The lid closes a laser box on top of a moving light. Origin: the centre of the box's underside; y runs along it.
- The tray is a U of 1 mm sheet, 62 wide outside and 60 inside, 52 high and 280 long. Its top and both ends are open. Its floor has 3.4 mm holes at x ±24, y ±129.
- The lid carries a 40 x 40 x 10 mm fan at the end y -140, centred 23 high. It is held by two M3 screws on opposite corners of a 32 mm square. Air enters at the other end.
- Fingers must stay out of the fan, and laser light must not leak along the seams.
- No screws in view from above or from the sides.
- A hand presses on the middle of the top with 100 N.
- The box rides on a tilting head, so it should be light.
- 3,000 a year.

I fold the lid from 1 mm aluminium 5052, which bends without cracking, and powder coat it. One strip makes the top, both ends and a 16 mm lip under each end. The lips lie on the tray's floor and carry clinched nuts, so the screws come from below, out of view.

A flat top wouldn't do. 100 N in the middle of 280 mm gives 7 N m, and a 59 x 1 mm strip would see about 700 MPa. Flanges 12 mm deep along both sides bring that to about 90 MPa. They also lie inside the tray's walls and cover the long seams.

The lid is 59.2 wide, 0.4 clear each side. The lips are cut back at their edges for the tray's bends, and the top has reliefs where the side flanges end.

The sheet alone would leak laser light at its four corners, because the side flanges stop 11 mm short of the ends: through the 0.4 mm gaps beside the end walls, the 1.5 x 3 mm reliefs in the top and the notches at the lips. So I stick a strip of black closed-cell foam inside each end wall along both upright edges, 10 wide, 12 thick and 52 long, squeezed in between lip and top and standing 1.4 mm past the edge, so that it presses on the tray's wall. The foam stands on the lips, so beside each lip's edge a channel 1.4 mm wide and 1 mm high would stay open under it. Once the lid is screwed on, the four notches are therefore filled from outside with black neutral-cure silicone, which is cut to open the box.

Both ends have the same grille, rings of curved slots 3 mm wide. Only the fan's end has screw holes.

The part in FreeCAD (millimetres):

```python
"""Bar lid."""

from math import asin, atan, cos, degrees, hypot, radians, sin
import FreeCAD as App
import Part
from FreeCAD import Vector


def grid(dx, dy, x=0, y=0):
    """Corners of a dx by dy rectangle about x, y; two points if one side is 0."""
    return sorted({(x + i * dx / 2, y + j * dy / 2) for i in (-1, 1) for j in (-1, 1)})


M3_CLEAR = 3.4
CLINCH = 4.2
FAN_SCREWS = [(16, 16), (-16, -16)]
GRILLE_RINGS, GRILLE_SLOT, GRILLE_SPOKE = (7, 12, 17), 3, 2
BAR_W = 62
BAR_L = 280
BAR_H = 52
BAR_T = 1
BAR_FAN_Z = 23
LID_SCREWS = grid(48, BAR_L - 22)
LID_LIP, LID_FLANGE_H, LID_FLANGE_L = 16, 12, 258


def block(dx, dy, dz, x, z):
    """Box centred on x, 0, z."""
    return Part.makeBox(dx, dy, dz, Vector(x - dx / 2, -dy / 2, z - dz / 2))


def along(edge, axis):
    """Whether a straight edge runs along an axis."""
    return abs(edge.tangentAt(edge.FirstParameter).dot(axis)) > 0.999


def channel(width, height, t, length, lip=0):
    """A folded U along Y, hung from z = BAR_H, with lips turned in; inside radius t."""
    tall = height if lip else height + 2 * t

    def rounded(r):
        box = block(
            width - 4 * t + 2 * r, length, tall - 4 * t + 2 * r, 0, BAR_H - tall / 2
        )
        return box.makeFillet(r, [e for e in box.Edges if along(e, Vector(0, 1, 0))])

    opening = block(width - 2 * lip, length, 4 * t, 0, BAR_H - tall)
    return rounded(2 * t).cut(rounded(t)).cut(opening)


def polar(r, angle):
    """Point at radius r and an angle in degrees about the fan's axis, at y = -BAR_L."""
    return Vector(
        r * cos(radians(angle)), -BAR_L, BAR_FAN_Z + r * sin(radians(angle))
    )


def grille():
    """Three rings of six curved slots, for a 40 mm fan."""
    end = GRILLE_SLOT / 2
    slots = []
    for r in GRILLE_RINGS:
        gap = degrees(asin((GRILLE_SPOKE + GRILLE_SLOT) / 2 / r))
        tip_r, tip = hypot(r, end), degrees(atan(end / r))
        for sector in range(0, 360, 60):
            a, b = sector + gap, sector + 60 - gap
            arcs = [
                Part.Arc(polar(r + end, a), polar(r + end, sector + 30), polar(r + end, b)),
                Part.Arc(polar(r + end, b), polar(tip_r, b + tip), polar(r - end, b)),
                Part.Arc(polar(r - end, b), polar(r - end, sector + 30), polar(r - end, a)),
                Part.Arc(polar(r - end, a), polar(tip_r, a - tip), polar(r + end, a)),
            ]
            face = Part.Face(Part.Wire([arc.toShape() for arc in arcs]))
            slots.append(face.extrude(Vector(0, 2 * BAR_L, 0)))
    return slots


width = BAR_W - 2 * BAR_T - 0.8
lid = channel(BAR_L, BAR_H - BAR_T, BAR_T, width, LID_LIP)
lid = lid.rotated(Vector(0, 0, 0), Vector(0, 0, 1), 90)

# reliefs for the tray's bends and for its own side flanges;
# foam strips and silicone close them to laser light at assembly
for x in (-width / 2, width / 2):
    lid = lid.cut(block(2 * BAR_T, BAR_L, 7 * BAR_T, x, 0))
    lid = lid.cut(block(6 * BAR_T, LID_FLANGE_L + 3, 4 * BAR_T, x, BAR_H))

flanges = channel(width, LID_FLANGE_H, BAR_T, LID_FLANGE_L)
corners = [
    e
    for e in flanges.Edges
    if along(e, Vector(1, 0, 0))
    and all(abs(v.Z - (BAR_H - LID_FLANGE_H)) < 0.001 for v in e.Vertexes)
]
flanges = flanges.makeChamfer(LID_FLANGE_H - 3, corners)
lid = lid.fuse(flanges).removeSplitter()

# the far grille is an air inlet
lid = lid.cut(grille())
for x, z in FAN_SCREWS:
    start = Vector(x, -BAR_L / 2 - BAR_T, BAR_FAN_Z + z)
    lid = lid.cut(Part.makeCylinder(M3_CLEAR / 2, 3 * BAR_T, start, Vector(0, 1, 0)))
for x, y in LID_SCREWS:
    lid = lid.cut(Part.makeCylinder(CLINCH / 2, 3 * BAR_T, Vector(x, y, 0)))

result = lid.removeSplitter()
Part.show(result)
```
